In a robot's wrist, two equal spur gears of module 2 with 26 teeth stand 104 mm apart and must turn the same way. The part wanted here links them, on a fixed stud halfway between. It runs on a ball bearing 6201 (12 x 32 x 10 mm), which lies 3 to 13 mm above the floor of the gear pocket. The two gears' teeth reach from 1 to 15 mm above that floor. The pocket is 62 mm wide and 23 mm deep, closed by a cover and filled with grease. Torque peaks at about 18 N m, at up to 3,500 rpm in both directions. Twelve robots a year need one each.

Halfway between gears 104 mm apart, the pitch circle must be 52 mm, so this is a third gear with 26 teeth. It is 56 mm over the tips, which leaves 3 mm to the pocket's walls, and 14 mm wide like its mates.

The bearing sits inside the gear, directly under the teeth. At 18 N m each mesh pushes with 18 / 0.026 = 690 N. Both push the same way, so the bearing takes about 1.4 kN, in line with its balls.

The 32 mm seat is open toward the pocket's floor and ends at a lip, 2 mm thick with a 27 mm hole, that touches only the outer ring. Because the outer ring turns with the gear, its seat is about 0.01 mm tight. Between the seat and the tooth roots 7.5 mm of steel remain. The gear is 42CrMo4, turned and hobbed, with hardened teeth and a ground seat.

The part in build123d (millimetres):

```python
"""Idler, turning about z; the gear pocket's floor lies at z = 89 and its cover toward +z."""

import math
from build123d import *

TURNING_SEAT = 0.01
CUT = Mode.SUBTRACT


def polar(radius, angle):
    return radius * math.cos(math.radians(angle)), radius * math.sin(math.radians(angle))


def outline(corners, radius=0):
    """A closed sketch; a corner is (x, y), or (x, y, its own radius)."""
    points = [c[:2] for c in corners]
    clockwise = sum(a[0] * b[1] - a[1] * b[0] for a, b in zip(points, points[1:] + points[:1])) < 0
    with BuildSketch() as sketch:
        Polygon(*points[:: -1 if clockwise else 1], align=None)
        for x, y, *own in corners:
            if r := own[0] if own else radius:
                fillet(sketch.vertices().sort_by_distance((x, y, 0))[0], r)
    return sketch.sketch


def discs(d, points=((0, 0),)):
    with BuildSketch() as sketch:
        with Locations(*points):
            Circle(d / 2)
    return sketch.sketch


def prism(sketch, z0, z1, plane=Plane.XY, draft=0, mode=Mode.ADD):
    """Extrudes a sketch from z0 to z1 of a plane; with draft it narrows toward z1."""
    way = plane.z_dir * math.copysign(1, z1 - z0)
    faces = [f if f.normal_at().dot(way) > 0 else -f for f in (plane.offset(z0) * sketch).faces()]
    return extrude(faces, abs(z1 - z0), taper=draft, mode=mode)


def turned(profile, plane=Plane.XY, mode=Mode.ADD):
    """Revolves a half section of (radius, z) about a plane's normal."""
    section = Plane(plane.origin, x_dir=plane.x_dir, z_dir=-plane.y_dir) * outline(profile)
    return revolve(section.faces(), Axis(plane.origin, plane.z_dir), mode=mode)


def stepped(outside, inside=(), lead=0.5):
    """The half section of a turned piece, from (diameter, from z, to z) steps with z rising; ends and mouths get a lead-in."""
    def side(steps, sign):
        points = []
        for k, (d, z0, z1) in enumerate(steps):
            low = lead if d and (k == 0 or sign * (d - steps[k - 1][0]) > 4 * lead and steps[k - 1][0]) else 0
            high = lead if d and (k == len(steps) - 1 or sign * (d - steps[k + 1][0]) > 4 * lead and steps[k + 1][0]) else 0
            points += [(d / 2 - sign * low, z0), (d / 2, z0 + low), (d / 2, z1 - high), (d / 2 - sign * high, z1)]
        return list(dict.fromkeys(points))
    return side(outside, 1) + side(inside or [(0, outside[0][1], outside[-1][2])], -1)[::-1]


def spur(module, teeth, backlash=0.12):
    """An involute outline of 20 degrees with a tooth on +x."""
    pitch = module * teeth / 2
    root, tip = pitch - 1.25 * module, pitch + module
    radii = [max(root, pitch * math.cos(math.radians(20))), pitch - 0.3 * module, pitch + 0.35 * module, tip]
    half = [tooth_angle(r, pitch, module, backlash) for r in radii]
    edges = []
    for k in range(teeth):
        at = 360 * k / teeth
        rise, fall = [polar(r, at - a) for r, a in zip(radii, half)], [polar(r, at + a) for r, a in zip(radii, half)][::-1]
        edges += [Edge.make_spline(rise), Edge.make_three_point_arc(rise[-1], polar(tip, at), fall[0]), Edge.make_spline(fall)]
        gap = [fall[-1], polar(root, at + half[0]), polar(root, at + 360 / teeth - half[0]), polar(radii[0], at + 360 / teeth - half[0])]
        edges += [Edge.make_line(a, b) for a, b in zip(gap, gap[1:]) if math.dist(a, b) > 1e-6]
    return Face(Wire(edges))


def tooth_angle(radius, pitch, module, backlash):
    """Half the angle that an involute tooth takes at a radius."""
    def involute(r):
        a = math.acos(min(1, pitch * math.cos(math.radians(20)) / r))
        return math.tan(a) - a
    return math.degrees((math.pi * module / 2 - backlash) / (2 * pitch) + involute(pitch) - involute(radius))


MODULE = 2
SPUR_TEETH = 26
SPUR_SPAN = (90, 104)


def blank_d(teeth):
    return MODULE * (teeth + 2)


def cut_teeth(teeth, z0, z1):
    prism(discs(blank_d(teeth) + 2).face() - spur(MODULE, teeth), z0, z1, mode=CUT)


IDLER_BEARING = SPUR_SPAN[0] + 2
IDLER = stepped([(blank_d(SPUR_TEETH), *SPUR_SPAN)], [(32 - TURNING_SEAT, SPUR_SPAN[0], IDLER_BEARING + 10), (27, IDLER_BEARING + 10, SPUR_SPAN[1])])

with BuildPart() as gear:
    turned(IDLER)
    cut_teeth(SPUR_TEETH, *SPUR_SPAN)

result = gear.part
```
